Under a horizontal plate in a delivery robot, a 3 mm thick claw swings 30° forward about a pivot 32 mm below the plate, and the slot above it, 7 mm wide and running from 39 mm ahead of the pivot to 1 mm behind it, lets in rain. When the cargo bin is out, a hand can reach in under the plate. This part has to keep fingers off the mechanism and water off the electronics, which begin 31 mm ahead of the pivot and run rearwards, lower down. From the pivot, the claw's post reaches 14 mm to the right and the pin in it 14.8 mm, and to the left come a bracket 32 mm wide and 10 thick (18.5 to 28.5 mm out, ending 42 mm below, with two M3 threads 23 mm apart in its foot) and a servo 20 mm wide out to 45 mm, whose lead needs a way out. A 5 mm rod must reach the claw's tail from the front, 20 mm below the pivot, and the robots number 50 a year.

It is a cup that follows the mechanism: three rooms run into one, with 2 mm walls and floor. A narrow room, 13 mm wide, reaches 36 mm ahead for the swinging claw. One of 36.5 mm takes bracket and post, and one of 21 mm the servo. Such a shape is simple to print in nylon powder and costly to mould for 50 a year.

Water from the slot collects on the floor and leaves by a 3.4 mm hole 34 mm ahead of the pivot, so it falls just in front of the electronics. The narrow room is 3 mm wider than the slot on each side: in a room of the slot's own 7 mm, drops on the slot's long edges could cross the gap under the plate and run down the outside, over the electronics. The slot reaches 3 mm further ahead than the room, but what runs down there falls 38 mm ahead of the pivot, clear of the electronics. The walls end 1.5 mm under the plate, too little for a finger. The cup is open above: there only the slot's 7 mm keep fingers out, and a small child's fingertip may still get in.

A 6 mm hole in the front wall guides the rod to the claw's tail. The room leaves 5 mm on each side of the claw, enough for the rod to slip past, so a boss behind the wall makes the hole 14 mm long. With 1 mm of play in it, the rod strays less than 3 mm sideways over the claw's whole swing; it would miss the claw at 4. The servo's lead and plug pass through a window of 11 × 9 mm. Two screws from below hold the guard on the bracket's foot, so it comes off without disturbing the latch.

The part in FreeCAD (millimetres):

```python
"""Latch guard. It keeps fingers from the claw, and leads rain from the slot above past the electronics.

The origin is the claw's pivot, in the middle of the claw's thickness; the front is at -x, the left at -y."""

import FreeCAD as App
import Part
from FreeCAD import Vector

CLAW_Z = 466
TUB_TOP_FRONT = 501
RELEASE_D = 6
RELEASE_Z = CLAW_Z - 20
SHEET_T = 2
PLATE_T = 3
BEAM_T = 10
COLLAR_Z = TUB_TOP_FRONT - PLATE_T
SERVO_Y = -18.5
LATCH_TOP = COLLAR_Z - CLAW_Z
LATCH_BOTTOM = -42
GUARD_PITCH = 23


def pair(pitch, centre=(0, 0)):
    return [(centre[0] + k * pitch / 2, centre[1]) for k in (-1, 1)]


def drilled(part, d, depth, places, z=Vector(0, 0, 1)):
    """Holes in the open part, each down the z axis of its place."""
    return part.cut([Part.makeCylinder(d / 2, depth, Vector(*p), -z) for p in places])


def block(xs, ys, zs):
    return Part.makeBox(*(b - a for a, b in (xs, ys, zs)), Vector(xs[0], ys[0], zs[0]))


# The claw's room is 3 mm wider on each side than the slot above it, so that drops from the slot's edges fall inside
rooms = [((-36, 20), (-6.5, 6.5)), ((-16.5, 20), (SERVO_Y - BEAM_T - 0.5, 15.3)), ((-10.5, 10.5), (-45.7, 0))]
shells = [
    block((x0 - SHEET_T, x1 + SHEET_T), (y0 - SHEET_T, y1 + SHEET_T), (LATCH_BOTTOM - SHEET_T, LATCH_TOP - 1.5))
    for (x0, x1), (y0, y1) in rooms
]
guard = shells[0].multiFuse(shells[1:]).removeSplitter()
guard = guard.makeFillet(2, [e for e in guard.Edges if e.BoundBox.ZLength > 1])
guard = guard.cut([block(xs, ys, (LATCH_BOTTOM, LATCH_TOP)) for xs, ys in rooms])
guard = guard.cut(block((-5.5, 5.5), (-50, 0), (-5, 4)))  # the servo's plug passes here
boss = block((-37, -24), (-4.5, 4.5), [RELEASE_Z - CLAW_Z + k * 4.5 for k in (-1, 1)])  # a boss that keeps the release rod straight
guard = guard.fuse(boss).removeSplitter()
guard = drilled(guard, RELEASE_D, 18, [(-40, 0, RELEASE_Z - CLAW_Z)], Vector(-1, 0, 0))
guard = drilled(guard, 3.4, 4, [(*p, LATCH_BOTTOM) for p in [*pair(GUARD_PITCH, (0, SERVO_Y - BEAM_T / 2)), (-34, 0)]])

result = guard.removeSplitter()
Part.show(result)
```
